Inside the thigh of a toy walker's leg, this link takes a drive ball's motion to the knee. Origin: the ball's centre; x is the sliding direction, y is up, and all axes lie across the leg.

- Ball: 7 mm, its neck arriving from -x and swinging widely. A separate cap covers half of it, split on the link's middle plane, with 2 mm tapping screws at (3, ±6).
- Hip: two fixed round faces, 6 mm across and 8.3 mm apart, steady the link sideways. Their centres lie 26 mm from the ball at mid stroke and 33 mm at most, and 0.4 to 1.5 mm below it in y.
- Guide pin: 5 mm, at (67.4, 7.6), between bosses of 8.4 mm diameter whose faces are 3.3 mm apart. The link slides 7 mm each way on it.
- Knee pin: 5 mm, at (114.4, 18.5), between walls 6.0 mm apart.

The ball can push 56 N in any direction. Greased. 300,000 a year.

Everything here slides or swivels on plastic, so I choose acetal, moulded and parted on the middle plane. The guide's bosses leave 3.3 mm, which sets a 3 mm web. A web alone is too limp sideways, so rims about 1.7 mm wide run round it, 8 mm across the link on the stretch between ball and guide. The lower rim also runs between the hip's faces with 0.15 mm a side.

With 56 N sideways and the hip's faces 33 mm away, the moment is 1,850 N mm on about 40 mm³, or 46 MPa. That is below acetal's yield.

The guide slot is 5.25 mm wide with end centres 15.6 mm apart, 0.8 mm more than the stroke at each end. The knee eye is 5.7 mm thick. At the other end, half a socket of 7.25 mm opens toward the neck with a mouth of 50° each side, and two bosses take the cap's screws.

CAD program (FreeCAD, mm):

```python
"""Long push rod."""

import math
import FreeCAD as App
import Part
from FreeCAD import Vector

DRAFT = 1.0
FINE_DRAFT = 0.6

# A pan-head screw for plastics and the holes that it needs
SCREW_PILOT = 1.6
SCREW_BOSS = 4.4

PLAY = 0.25
THROW = 7
BALL_D = 7
SOCKET_R = 5
SOCKET_MOUTH = 50
CAP_SCREWS = [3 - 6j, 3 + 6j]
CAP_EAR_R = 2.6
THIGH_SLIM = 4.6
THIGH_WALL = 1.6
SLEEVE_D = 5
ROD_T = 3
ROD_EYE_R = 4.3
ROD_RIM = 1.65
ROD_SLIM = 2.8
ROD_WIDE = 4

# The low leg, at mid stroke
BALL = -26  # from the hip axis, outward
TILT = 7.5  # of the thigh
KNEE = 88 - 18.3j  # on the thigh
GUIDE = 42 + 3.3j
SLOT = -6.5  # of the push rod's slot to the thigh
LEAN = -4.2  # of the shin to the thigh
PIVOT = -26.9  # heights on the shin
PIN = 0.3


def turn(degrees):
    return complex(math.cos(math.radians(degrees)), math.sin(math.radians(degrees)))


def point(v, z):
    return Vector(v.real, v.imag, z)


def band(circles, z, grow=0):
    """The wire of a band that is drawn anticlockwise round circles (centre, radius), at height z."""
    circles = [(c, r + grow) for c, r in circles]
    pairs = list(zip(circles, circles[1:] + circles[:1]))
    ways = []
    for (a, ra), (b, rb) in pairs:
        v = b - a
        ways.append(math.degrees(math.atan2(v.imag, v.real) - math.acos((ra - rb) / abs(v))))
    edges = []
    for k, ((a, ra), (b, rb)) in enumerate(pairs):
        sweep = (ways[k] - ways[k - 1]) % 360
        arc = [point(a + ra * turn(ways[k - 1] + sweep * f), z) for f in (0, 0.5, 1)]
        edges.append(Part.Arc(*arc).toShape())
        edges.append(Part.LineSegment(point(a + ra * turn(ways[k]), z), point(b + rb * turn(ways[k]), z)).toShape())
    return Part.Wire(edges)


def prism(circles, z0, z1, draft=DRAFT):
    """The band as it is at z0, drawn to z1 and narrowing by the draft."""
    if not draft:
        return Part.Face(band(circles, z0)).extrude(Vector(0, 0, z1 - z0))
    inset = abs(z1 - z0) * math.tan(math.radians(draft))
    return Part.makeLoft([band(circles, z0), band(circles, z1, -inset)], True, True)


def peg(at, d, z0, z1, draft=FINE_DRAFT):
    """A round boss or core pin, d across at z0 and narrowing toward z1."""
    high = abs(z1 - z0)
    base, way = point(at, z0), Vector(0, 0, z1 - z0)
    if not draft:
        return Part.makeCylinder(d / 2, high, base, way)
    return Part.makeCone(d / 2, d / 2 - high * math.tan(math.radians(draft)), high, base, way)


def lead_in(at, d, z, into, size=0.3):
    """A chamfer at the mouth of a hole; into is 1 or -1 along z."""
    return peg(at, d + 2 * size, z, z + into * (size + 0.05), 45)


def link_pin():
    """Where the push rod's pin lies on the thigh."""
    return KNEE + 1j * (PIN - PIVOT) * turn(LEAN)


def rod_points():
    """Guide and pin on the push rod, which has its origin in the ball and its slot along x."""
    ball = BALL / turn(TILT)
    return (GUIDE - ball) / turn(SLOT), (link_pin() - ball) / turn(SLOT)


def socket_room():
    """The ball's seat and the mouth in which its neck swings."""
    slope = math.tan(math.radians(SOCKET_MOUTH))
    profile = Part.makePolygon([
        Vector(-1, 0, 0), Vector(-1, slope, 0), Vector(-6, 6 * slope, 0), Vector(-6, 0, 0), Vector(-1, 0, 0)])
    mouth = Part.Face(profile).revolve(Vector(0, 0, 0), Vector(1, 0, 0), 360)
    return [Part.makeSphere((BALL_D + PLAY) / 2), mouth]


def cap_plan(grow=0):
    return [(0j, SOCKET_R - 1.6 + grow)] + [(at, CAP_EAR_R + grow) for at in CAP_SCREWS]


guide, pin = rod_points()
near, far, web = guide - THROW - 0.8, guide + THROW + 0.8, ROD_T / 2
deep, wide = 7, ROD_WIDE
on_arm = near * 10 / abs(near)

bodies = []
for way in (1, -1):
    bodies += [
        prism([(0j, SOCKET_R - 0.6), (near, deep - 0.05)], 0, way * wide),
        prism([(near, deep), (far, deep)], 0, way * ROD_SLIM),
        prism([(far, deep - 0.1), (pin, ROD_EYE_R - 0.1)], 0, way * ROD_SLIM),
        peg(pin, 2 * ROD_EYE_R, 0, way * (THIGH_SLIM - THIGH_WALL - 0.15)),
    ]
rod = bodies[0].multiFuse(bodies[1:]).removeSplitter()

pockets = []
for way in (1, -1):
    pockets += [
        prism([(on_arm, SOCKET_R - 0.2 - ROD_RIM), (near, deep - ROD_RIM - 0.1)], way * wide, way * web),
        prism([(near, deep - ROD_RIM + 0.05), (far, deep - ROD_RIM + 0.05)], way * wide, way * web),
        prism([(far, deep - ROD_RIM - 0.1), (pin + (far - pin) * 8 / abs(far - pin), ROD_EYE_R - ROD_RIM)],
              way * wide, way * web),
    ]
for pocket in pockets:
    rod = rod.cut(pocket)
rod = rod.cut(prism(cap_plan(0.2), 0, wide + 1, 0))
rod = rod.cut(peg(0j, 2 * SOCKET_R + 0.6, 0, wide + 1, 0)).removeSplitter()

socket = [Part.makeSphere(SOCKET_R, Vector(0, 0, 0), Vector(0, 0, 1), -90, 0, 360), prism(cap_plan(), 0, -ROD_SLIM)]
socket += [peg(at, SCREW_BOSS + 0.2, 0, -5) for at in CAP_SCREWS]
rod = rod.multiFuse(socket).removeSplitter()

holes = socket_room()
for at in CAP_SCREWS:
    holes += [peg(at, SCREW_PILOT, 0, -5, 0), lead_in(at, SCREW_PILOT, 0, -1)]
holes.append(prism([(near, (SLEEVE_D + PLAY) / 2), (far, (SLEEVE_D + PLAY) / 2)], -web, web, 0))
holes.append(peg(pin, SLEEVE_D + PLAY, -4, 4, 0))
for hole in holes:
    rod = rod.cut(hole)

result = rod.removeSplitter()
Part.show(result)
```
